Holds a hollow gear's two bearings in a robot's wrist cheek. In one of its two places the tilting head also turns on its outside. Depths are from its outer face, which is flush with the cheek.
- Cheek: recess Ø113 × 7, then a Ø80.08 bore, which ends at depth 17 in one place and 25 in the other; four M5 threads on Ø96, which run right through the cheek in the first place.
- Gears sweep 1.5 mm above the outer face.
- Two 40 × 62 × 12 ball bearings, at depths 4 to 16 and 34 to 46. Their outer rings stand still, and one goes in from each end.
- Head's support bearing, bore Ø80, at 29 to 45, and its lip seal at 20 to 28; up to 4.5 kN.
- Grease must not pass between cheek and carrier.
- 800 a year.

One diameter serves three neighbours: 80.02 mm fits the cheek's bore, gives the lip seal its track and carries the head's bearing. So the carrier is a plain flanged sleeve, turned from a C45 slug. Steel suits the sliding lip and the 4.5 kN on a part that sticks out of its cheek.

Inside, the two bearing seats are Ø62.02, so the still outer rings slide in. Between them a Ø56 land is the shoulder for both. Each bearing goes in from its own end, and the wall over them is 9 mm.

Where the cheek is thinner, only 10 mm of the spigot lies in its bore. An O-ring groove 4 mm wide fits there and leaves 6.6 mm of wall above the bearing. The flange is Ø112 × 7. Its four M5 screws are countersunk and lie flush with its face. They stand outside the O-ring, and in the thinner cheek their holes run through, so they go in with a locking compound that also seals the thread.

The part in OpenSCAD (millimetres):

```openscad
/* Bearing carrier. Its outer face lies on z = 125, and depths run from there toward -z, to the inner end on z = 79. */

$fn = 192;
eps = 0.01;

PRESS = 0.02;
EDGE = 0.5;  // lead-in chamfer of turned pieces

CLEARANCE = 5.5;  // for M5
SUNK_HEAD = 2.24;  // in diameters: the head of ISO 10642

CORD = 3;  // O-rings, squeezed by a fifth
GROOVE_WIDTH = 4;
GROOVE_DEPTH = 0.8 * CORD;
BEARING = [40, 62, 12];  // 6908: bore, outside, width

CARRIER_D = 80;
CARRIER_FLANGE = [112, 7];  // diameter, thickness
CARRIER_BOLTS = [96, 4, 5];  // circle, count, size

CARRIER_FROM = 79;
CARRIER_TO = 125;
CARRIER_RING = 113;
CARRIER_BEARINGS = [CARRIER_FROM, CARRIER_TO - 4 - BEARING[2]];
CARRIER_BORE = BEARING[1] + PRESS;  // the outer rings stand still, and slide in from both ends against one shoulder
SHOULDER_D = 56;

module carrier_section() {
    spigot = (CARRIER_D + PRESS) / 2;
    groove = CARRIER_D / 2 - GROOVE_DEPTH;
    groove_from = CARRIER_RING - GROOVE_WIDTH / 2;
    groove_to = CARRIER_RING + GROOVE_WIDTH / 2;
    flange = CARRIER_FLANGE[0] / 2;
    flange_from = CARRIER_TO - CARRIER_FLANGE[1];
    bore = CARRIER_BORE / 2;
    shoulder = SHOULDER_D / 2;
    shoulder_from = CARRIER_BEARINGS[0] + BEARING[2];
    shoulder_to = CARRIER_BEARINGS[1];

    polygon([
        // spigot, with the O-ring's groove
        [spigot - EDGE, CARRIER_FROM],
        [spigot, CARRIER_FROM + EDGE],
        [spigot, groove_from - EDGE],
        [spigot - EDGE, groove_from],
        [groove, groove_from],
        [groove, groove_to],
        [spigot - EDGE, groove_to],
        [spigot, groove_to + EDGE],
        [spigot, flange_from],
        // flange
        [flange - EDGE, flange_from],
        [flange, flange_from + EDGE],
        [flange, CARRIER_TO - EDGE],
        [flange - EDGE, CARRIER_TO],
        // bearing seats and the shoulder between them
        [bore + EDGE, CARRIER_TO],
        [bore, CARRIER_TO - EDGE],
        [bore, shoulder_to],
        [shoulder + EDGE, shoulder_to],
        [shoulder, shoulder_to - EDGE],
        [shoulder, shoulder_from + EDGE],
        [shoulder + EDGE, shoulder_from],
        [bore, shoulder_from],
        [bore, CARRIER_FROM + EDGE],
        [bore + EDGE, CARRIER_FROM]
    ]);
}

// A countersunk through hole, going down from z = 0.
module countersunk(size, depth) {
    r = CLEARANCE / 2;
    head = (SUNK_HEAD * size + 0.2) / 2;
    rotate_extrude()
        polygon([
            [0, 0.5],
            [head, 0.5],
            [head, 0],
            [r, r - head],
            [r, -depth - eps],
            [0, -depth - eps]
        ]);
}

difference() {
    rotate_extrude() carrier_section();

    for (k = [0 : CARRIER_BOLTS[1] - 1])
        rotate([0, 0, 45 + k * 360 / CARRIER_BOLTS[1]])
            translate([CARRIER_BOLTS[0] / 2, 0, CARRIER_TO])
                countersunk(CARRIER_BOLTS[2], CARRIER_FLANGE[1]);
}
```
